The last gear of a rebar bender's reducer turns the spindle under the bending disc at about 29 rpm, with 658 N m, and reverses after every bend; it runs in an oil bath, and 800 are needed a year. Heights are taken downward from a shoulder on the spindle: the wheel sits below it on a 45.04 mm seat with a 14 x 9 x 45 mm key centred 25 mm down, and a circlip holds it 50 mm down. It meshes at 126 mm centre distance with a 12-tooth pinion of module 4, shifted by +0.4 and reaching from 0 to 44 mm down, for a ratio of 4.25; the housing's wall is 109 mm from the spindle's axis, and another wheel, its top 50 mm down, reaches to within 52 mm of that axis.

A ratio of 4.25 to a 12-tooth pinion means 51 teeth. The pinion is shifted by +0.4, so this wheel gets -0.4 and the centre distance stays at 126 mm. Its tip diameter is then 208.8 mm, inside the housing's wall.

At 658 N m the teeth carry 658/0.102 = 6.5 kN. They are 36 mm wide and lie within the pinion's 44 mm, so their full width always works. The blank is forged from C45, and the hobbed teeth are induction hardened.

The hub is 50 mm long, to fill the seat and cover the 45 mm key. It reaches 10 mm below the rim, where its 68 mm diameter clears the neighbouring wheel. The bore is ground to 45 mm, a press fit with 0.04 mm of interference.

Between hub and rim an 11 mm web with six 25 mm holes saves weight. The rim keeps 10 mm of metal under the tooth roots.

CAD program (FreeCAD, mm):

```python
"""Output wheel, about the spindle's axis. Z points up, and the spindle's shoulder is at z = 606."""

import math
import FreeCAD as App
import Part
from FreeCAD import Vector

SLOW_M, SLOW_TEETH, SLOW_SHIFT = 4, (12, 51), 0.4
OUTPUT_GEAR = (SLOW_M, SLOW_TEETH[1], -SLOW_SHIFT)
BACKLASH = 0.1
SLOW_Z = 566
SLOW_W = 36
SPINDLE_D, WHEEL_HUB = 45, (556, 606)
OUTPUT_WEB = (68, 170, 11)
WEB_R = 5
WEB_DRAFT = 7
OUTPUT_HOLES = (60, 25)
WEB_HOLES = 6
BIG_KEY = (14, 9, 5.5, 3.8)


def tan(degrees):
    return math.tan(math.radians(degrees))


def turned(profile):
    """A round piece about Z from the corners (diameter, z) of its half section."""
    points = [Vector(d / 2, 0, z) for d, z in profile]
    return Part.Face(Part.makePolygon(points + points[:1])).revolve(Vector(0, 0, 0), Vector(0, 0, 1), 360)


def rim_corners(d, low, high, lead=1):
    """The outside of the rim with a lead-in at each end, from below upward."""
    return [(d - 2 * lead, low), (d, low + lead), (d, high - lead), (d - 2 * lead, high)]


def bore_corners(d, low, high, lead=1):
    """A bore with a lead-in at each end, from below upward."""
    return [(d + 2 * lead, low), (d, low + lead), (d, high - lead), (d + 2 * lead, high)]


def keyway(d, key, low, high):
    """The keyway in a hub of bore d."""
    return Part.makeBox(d / 2 + key[3], key[0], high - low, Vector(0, -key[0] / 2, low))


def tip_d(m, z, shift):
    return m * (z + 2 + 2 * shift)


def tooth_gaps(m, z, shift, low, high):
    """What the hob takes from the blank of a 20 degree spur gear, with a tooth on +X."""
    sin, cos, r, nose = math.sin(math.radians(20)), math.cos(math.radians(20)), m * z / 2, 0.3 * m
    half = math.pi * m / 4 - shift * m * tan(20) + BACKLASH / 2
    deep = (1.25 - shift) * m - nose
    tip = tip_d(m, z, shift) / 2 + 0.2
    land = half - deep * tan(20) - nose / cos

    def touch(reach, normal, travel):
        x, y = reach * math.cos(math.radians(normal)), r - reach * math.sin(math.radians(normal))
        return math.hypot(x, y), math.pi / z - math.atan2(x, y) + travel / r

    def at(radius, angle):
        return Vector(radius * math.cos(angle), radius * math.sin(angle), low)

    def spline(points):
        curve = Part.BSplineCurve()
        curve.interpolate(points)
        return curve.toShape()

    root = [touch(deep / math.sin(math.radians(a)) + nose, a, deep / tan(a) - land) for a in (90, 65, 45, 30)]
    first, last = deep / sin + nose, r * sin - math.sqrt(tip**2 - (r * cos) ** 2)
    flank = root + [touch(d, 20, d / cos - half)
                    for d in (first + (last - first) * f for f in (0, 0.3, 0.5, 0.68, 0.85, 1))]
    edges = []
    for k in range(z):
        middle = 2 * math.pi * k / z
        up = [at(q, middle - a) for q, a in flank]
        down = [at(q, middle + a) for q, a in reversed(flank)]
        edges += [
            spline(up),
            Part.Arc(up[-1], at(tip, middle), down[0]).toShape(),
            spline(down),
            Part.Arc(down[-1], at(flank[0][0], middle + math.pi / z),
                     at(flank[0][0], middle + 2 * math.pi / z - flank[0][1])).toShape(),
        ]
    outside = Part.Wire([Part.makeCircle(tip + 1, Vector(0, 0, low))])
    face = Part.makeFace([outside, Part.Wire(edges)], "Part::FaceMakerBullseye")
    return face.extrude(Vector(0, 0, high - low))


def polar(radius, angle):
    return radius * math.cos(math.radians(angle)), radius * math.sin(math.radians(angle))


def web_holes(radius):
    return [polar(radius, 360 / WEB_HOLES * (k + 0.5)) for k in range(WEB_HOLES)]


def hollow(web, middle, hub_face, rim_face, draft=WEB_DRAFT):
    """The corners of the hollow on one side of a forged or cast wheel, from the hub's face to the rim's."""
    hub, rim, t = web
    out, lean = math.copysign(1, rim_face - middle), 2 * tan(draft)
    floor = middle + out * t / 2
    return [(hub, hub_face), (hub + abs(hub_face - floor) * lean, floor),
            (rim - abs(rim_face - floor) * lean, floor), (rim, rim_face)]


def wheel(bore, key_size, hub, teeth, rim, web, holes):
    """A spur wheel; hub and rim are the heights of their two faces."""
    lower, upper = (hollow(web, sum(rim) / 2, *faces) for faces in zip(hub, rim))
    blank = turned(lower + rim_corners(tip_d(*teeth), *rim) + upper[::-1] + bore_corners(bore, *hub)[::-1])
    floors = (lower[1][1], upper[1][1])
    corners = [e for e in blank.Edges
               if isinstance(e.Curve, Part.Circle) and any(abs(e.CenterOfMass.z - z) < 0.01 for z in floors)]
    blank = blank.makeFillet(WEB_R, corners)
    # the seam of the turned faces goes into a tooth gap and the keyway
    blank = blank.rotated(Vector(0, 0, 0), Vector(0, 0, 1), 180 / teeth[1])

    cuts = [keyway(bore, key_size, *hub)]
    cuts += [Part.makeCylinder(holes[1] / 2, hub[1] - hub[0], Vector(x, y, hub[0])) for x, y in web_holes(holes[0])]
    return blank.cut(cuts).cut(tooth_gaps(*teeth, *rim))


OUTPUT_WHEEL = (SPINDLE_D, BIG_KEY, WHEEL_HUB, OUTPUT_GEAR, (SLOW_Z, SLOW_Z + SLOW_W), OUTPUT_WEB, OUTPUT_HOLES)

result = wheel(*OUTPUT_WHEEL)
Part.show(result)
```
